M8 bolts hold a load frame to a carrier's deck, straight through the frame's lowest tube. Tightening them would dent the tube, so something must carry the force inside it.

- The tube is aluminium, 30 mm square with 2 mm walls. Its upper wall has a 9 mm bolt hole; the lower wall is opened to suit this part, up to 18 mm.
- The tube's underside lies flat on the deck, so nothing may stand proud of it.
- The part must stay in the tube when the frame is taken off.
- Pull on each bolt when the load leans on the frame: 3.8 kN, besides the tightening force.
- Outdoors, painted with the frame.
- Quantity: 320 a year.

A plain sleeve from lathe bar is enough. I make it 28 mm long: it enters through the lower wall, stands against the inside of the upper one and ends level with the tube's underside. The bolt then squeezes the sleeve, not the hollow tube.

The outside is 13.9 mm, for a 14 mm hole, and the bore is 8.5 mm, half a millimetre over the bolt. That leaves 95 mm² of metal. The bolt must be tightened beyond the 3.8 kN pull, or the frame lifts; 3.8 kN makes 40 MPa, and 57 MPa at the upper end, where the broken edges leave 67 mm². 6061-T6 welds to the aluminium tube, but the heat softens so small a part, to a yield of about 105 MPa. That carries a bolt tightened to 10 N·m, which pulls about 6.3 kN and makes 94 MPa at the upper end. The usual 25 N·m for an M8 bolt of class 8.8 pulls about 16 kN and would crush the sleeve, so the frame's drawing must state 10 N·m.

The lower outside edge has a 1.5 mm chamfer, which forms a groove for the weld. The bead can then be dressed flush without cutting it away. The other edges are broken by 0.4 mm, so the sleeve enters easily and the bolt does not catch.

The model, in CadQuery:

```python
"""Frame sleeve, drawn upside down: z = 0 is the end against the tube's upper wall."""

import cadquery as cq

RAIL = 30
RAIL_WALL = 2
FRAME_SLEEVE = 14

d, length = FRAME_SLEEVE - 0.1, RAIL - RAIL_WALL

result = (
    cq.Workplane("XY")
    .circle(d / 2)
    .circle(8.5 / 2)
    .extrude(length)
    .faces("<Z")
    .edges()
    .chamfer(0.4)
    .faces(">Z")
    .edges(cq.selectors.RadiusNthSelector(0))
    .chamfer(0.4)
    .faces(">Z")
    .edges(cq.selectors.RadiusNthSelector(-1))
    .chamfer(1.5)
)
```
